On a push mower's front wheel, this soft running surface grips grass and paving and spares the floor when the machine is stored. It goes round a polypropylene rim 38 mm wide, of 84 mm radius at the outer edge and 84.4 mm at the inner one; on the outside the rim has a corner rounded by 4 mm and a flat face running in to a raised ring of 68.5 mm radius that stands 4 mm proud, and on the inside only the rim's 2.8 mm edge is bare. The wheel must measure 178 mm across, since cutting height depends on it, and bears up to 165 N outdoors; 400,000 a year.

The tread must stay on a smooth plastic rim without a tyre bead, so I mould TPE directly over the hub. Its shape adds a mechanical hold: it covers the outer face down to the 68.5 mm ring and hooks over the bare edge on the inside. It can't walk off sideways even if the bond lets go somewhere.

Over the middle of the rim it is 4.8 mm thick, enough to soften paving joints while the hard rim still keeps the wheel's radius under 165 N. Each side is 4 mm thick, which brings the outer face flush with the hub's ring and the width to 46 mm.

The running face is crowned by 0.5 mm, from 88.5 mm radius at the edges to 89 mm in the middle, and its corners are rounded by 7 mm so that the wheel turns on a lawn without cutting in. There is no pattern, so the section is a plain ring and leaves the mould easily.

The model, in FreeCAD:

```python
"""Front tread."""

import math

import FreeCAD as App
import Part
from FreeCAD import Vector

front_r = 89
wheel_half = 23
rim_half = 19
tread = 5

r = front_r

side = r - 20.5

points = [
    Vector(side, 0, wheel_half),
    Vector(side + 0.2, 0, rim_half),
    Vector(r - tread, 0, rim_half),
    Vector(r - tread + 0.4, 0, -rim_half),
    Vector(r - 7.2, 0, -rim_half),
    Vector(r - 7.4, 0, -wheel_half),
    Vector(r - 0.5, 0, -wheel_half),
    Vector(r, 0, 0),
    Vector(r - 0.5, 0, wheel_half),
]

# fillet radius by point index
fillets = {
    # outer shoulders
    6: 7,
    8: 7,
    # inner corner beside the rim
    2: 4,
}

# each corner is a single point, or the start, middle and end of its arc
corners = []
for i, p in enumerate(points):
    if i not in fillets:
        corners.append([p])
        continue
    radius = fillets[i]
    to_prev = (points[i - 1] - p).normalize()
    to_next = (points[(i + 1) % len(points)] - p).normalize()
    half = to_prev.getAngle(to_next) / 2
    length = radius / math.tan(half)
    bisector = (to_prev + to_next).normalize()
    corners.append([
        p + to_prev * length,
        p + bisector * (radius / math.sin(half) - radius),
        p + to_next * length,
    ])

edges = []
for i, corner in enumerate(corners):
    edges.append(Part.LineSegment(corners[i - 1][-1], corner[0]).toShape())
    if len(corner) == 3:
        edges.append(Part.Arc(*corner).toShape())

profile = Part.Face(Part.Wire(edges))

result = profile.revolve(Vector(0, 0, 0), Vector(0, 0, 1), 360)
Part.show(result)
```
